- Cross wall of a drone's battery cage. It ties two side plates together and holds up one edge of a battery.
- Side plates: inner faces 241.4 mm apart, with 4 mm rivets 18 and 81 mm above the plates' lower edge, 12.5 mm from the wall's outer face.
- Battery: 224 mm wide, 13.7 kg, shared by two walls. Its near face is 3 mm from the wall's outer face. It rests, 3.9 mm above the plates' lower edge, on a 20 mm wide, 2 mm thick pad centred 18 mm in from that face.
- At some positions a turning catch passes through: 100 × 20 mm, 6.8 mm thick, underside 189 mm above the plates' lower edge, pivot 39 mm outside the wall. One design must serve all positions.
- Worst case 7 g, in a hard landing. Outdoor use.
- 300 a year.

One folded sheet can be wall, side flanges and battery seat, so it is 1.9 mm 5052, laser-cut and bent. This alloy takes the 2 mm inner radius.

The wall is 204 mm high, enough to close round the catch. The side flanges are 21 mm deep and hold the rivets. The bottom flange, 30 mm deep and 224 mm wide, is the seat. The side flanges start 8 mm up, so that the bends don't run into each other at the corners.

Half a battery at 7 g is 470 N. Acting 16 mm from the web, it bends the seat with 7.5 N m over 135 mm³: 56 MPa, well under the alloy's 190.

The catch sweeps a 50 mm radius and the wall stands 39 mm away, so it cuts the wall up to √(50² − 39²) = 31 mm either side. The window is ±38 mm wide and leaves 1 mm above and below. Six 60 × 54 mm openings save mass.

The part in FreeCAD (millimetres):

```python
"""Bulkhead. The web lies flat, its outer face on z = 0; y points up from the side plates' lower edge, z toward the battery."""

import FreeCAD as App
import Part
from FreeCAD import Vector
from math import cos, radians, sin, tan

RIVET_HOLE = 4.1
RAIL_W = 25.4
RAIL_OUT = 148
RAIL_IN = RAIL_OUT - RAIL_W
SHEET, BEND_R = 1.9, 2
CAGE_FLOOR = 523
CAGE_X = RAIL_IN - SHEET
BULKHEAD_H = 204
BULKHEAD_FLANGE, BULKHEAD_SEAT, BULKHEAD_RIVET, BULKHEAD_RELIEF, CAGE_FIXINGS = 21, 30, 12.5, 8, (18, 81)
PACK_W = 224
BEAM_H = 38.1
BEAM_Z = 693
CATCH_T = 6.8
X = Vector(1, 0, 0)


def sind(angle):
    return sin(radians(angle))


def cosd(angle):
    return cos(radians(angle))


def tand(angle):
    return tan(radians(angle))


def both_sides(half):
    return [*half, *[(-p[0], *p[1:]) for p in reversed(half)]]


def outline(corners):
    """A face through corners (x, y) or (x, y, radius)."""
    spots = [Vector(c[0], c[1], 0) for c in corners]
    bends = []
    for i, corner in enumerate(corners):
        here = spots[i]
        if len(corner) == 2:
            bends.append((here,))
            continue
        r = corner[2]
        back = (spots[i - 1] - here).normalize()
        ahead = (spots[(i + 1) % len(spots)] - here).normalize()
        half_angle = back.getAngle(ahead) / 2
        setback = r / tan(half_angle)
        middle = here + (back + ahead).normalize() * (r / sin(half_angle) - r)
        bends.append((here + back * setback, middle, here + ahead * setback))
    edges = []
    for i, bend in enumerate(bends):
        edges.append(Part.LineSegment(bends[i - 1][-1], bend[0]).toShape())
        if len(bend) == 3:
            edges.append(Part.Arc(*bend).toShape())
    return Part.Face(Part.Wire(edges))


def prism(sketch, axis, start, end):
    """Extrudes a face along X (drawn in y, z), Y (drawn in x, z) or Z."""
    turn, along = {
        "X": (App.Rotation(Vector(1, 1, 1), 120), Vector(1, 0, 0)),
        "Y": (App.Rotation(Vector(1, 0, 0), 90), Vector(0, 1, 0)),
        "Z": (App.Rotation(), Vector(0, 0, 1)),
    }[axis]
    placed = sketch.transformed(App.Placement(along * start, turn).toMatrix())
    return placed.extrude(along * (end - start))


def window(x0, x1, y0, y1, r):
    return outline([(x0, y0, r), (x1, y0, r), (x1, y1, r), (x0, y1, r)])


def bent(first, second, angle, t=SHEET, r=BEND_R):
    """Section of a bent sheet, by its outer face: along +x for first from the corner at the origin, and turned up by angle for second."""
    along, inward = Vector(-cosd(angle), sind(angle), 0), Vector(sind(angle), cosd(angle), 0)
    tip, lip = along * second, along * second + inward * t
    return outline([(first, 0), (0, 0, r + t), (tip.x, tip.y), (lip.x, lip.y), (t * tand(angle / 2), t, r), (first, t)])


def channel(half, height):
    return outline(both_sides([(half, 0, BEND_R + SHEET), (half, height), (half - SHEET, height), (half - SHEET, SHEET, BEND_R)]))


def bulkhead_windows(height):
    catch = BEAM_Z + BEAM_H / 2 - CAGE_FLOOR
    lightening = [window(x - 30, x + 30, y, y + 54, 8) for x in (-72, 0, 72) for y in (24, 90)]
    return lightening + [window(-38, 38, catch - 1, catch + CATCH_T + 1, 2)] * (height > catch)


height = BULKHEAD_H

wall = prism(channel(CAGE_X, BULKHEAD_FLANGE), "Y", BULKHEAD_RELIEF, height)
wall = wall.fuse(prism(bent(10, BULKHEAD_SEAT, 90), "X", -PACK_W / 2, PACK_W / 2)).removeSplitter()
for opening in bulkhead_windows(height):
    wall = wall.cut(prism(opening, "Z", 0, SHEET))
for y in CAGE_FIXINGS:
    wall = wall.cut(Part.makeCylinder(RIVET_HOLE / 2, 2 * CAGE_X, Vector(-CAGE_X, y, BULKHEAD_RIVET), X))

result = wall
Part.show(result)
```
